A drinks machine fills its glass from a spout on a small tower. This part is the tower's landing, between the legs and the upper posts.

- Datum: the tower's axis, x toward the glass.
- Below: four legs with M3 threads on a 20 mm square about the datum.
- Above: four hexagon posts, 4.5 mm across flats with M3 threads, on an equal square shifted 10 mm toward the glass. They carry the spout.
- A 6.5 mm hose rises through the datum.
- The glass's rim passes at x 27.5 and must not touch.
- Load: someone leans on the spout's outlet, 55 mm out, with 5 N downward.
- Drips are normal.
- 300 a year.

The landing joins two squares of screws that are offset by 10 mm. Legs are screwed from above and posts from below, and the offset keeps each screw head beside the next post instead of under it. A flat plate with eight 3.2 mm holes does this; it is laser-cut from 3 mm ABS.

The outline, 39 x 29 mm, leaves 2.9 mm outside the outermost holes. It ends at x 24.5, 3 mm short of the glass. The hose has a 7 mm hole and slides through freely.

The section at the datum is weakest, since the hose's hole and two screw holes leave 15.6 mm of width. Leaning on the outlet pulls the rear legs with 11.3 N, 10 mm away. That is 113 N mm on 23.4 mm³, about 5 MPa.

CAD program (FreeCAD, mm):

```python
"""Spout deck."""

import FreeCAD as App
import Part
from FreeCAD import Vector

SHEET = 3  # black ABS
M3_HOLE = 3.2
CORNER = 2
HOSE_HOLE = 7
SPOUT_SQUARE = 20
SPOUT_STEP = 10
SPOUT_W = 29


def corners(size, at=(0, 0)):
    return [(at[0] + i * size[0] / 2, at[1] + j * size[1] / 2) for i, j in ((-1, -1), (1, -1), (1, 1), (-1, 1))]


square = (SPOUT_SQUARE, SPOUT_SQUARE)
deck = Part.makeBox(SPOUT_W + SPOUT_STEP, SPOUT_W, SHEET, Vector(-SPOUT_W / 2, -SPOUT_W / 2, 0))
upright = [e for e in deck.Edges if abs(e.CenterOfMass.z - SHEET / 2) < 0.01]
deck = deck.makeFillet(CORNER, upright)

holes = [
    Part.makeCylinder(M3_HOLE / 2, SHEET + 2, Vector(x, y, -1))
    for x, y in corners(square) + corners(square, (SPOUT_STEP, 0))
]
holes.append(Part.makeCylinder(HOSE_HOLE / 2, SHEET + 2, Vector(0, 0, -1)))
deck = deck.cut(holes)

result = deck
Part.show(result)
```
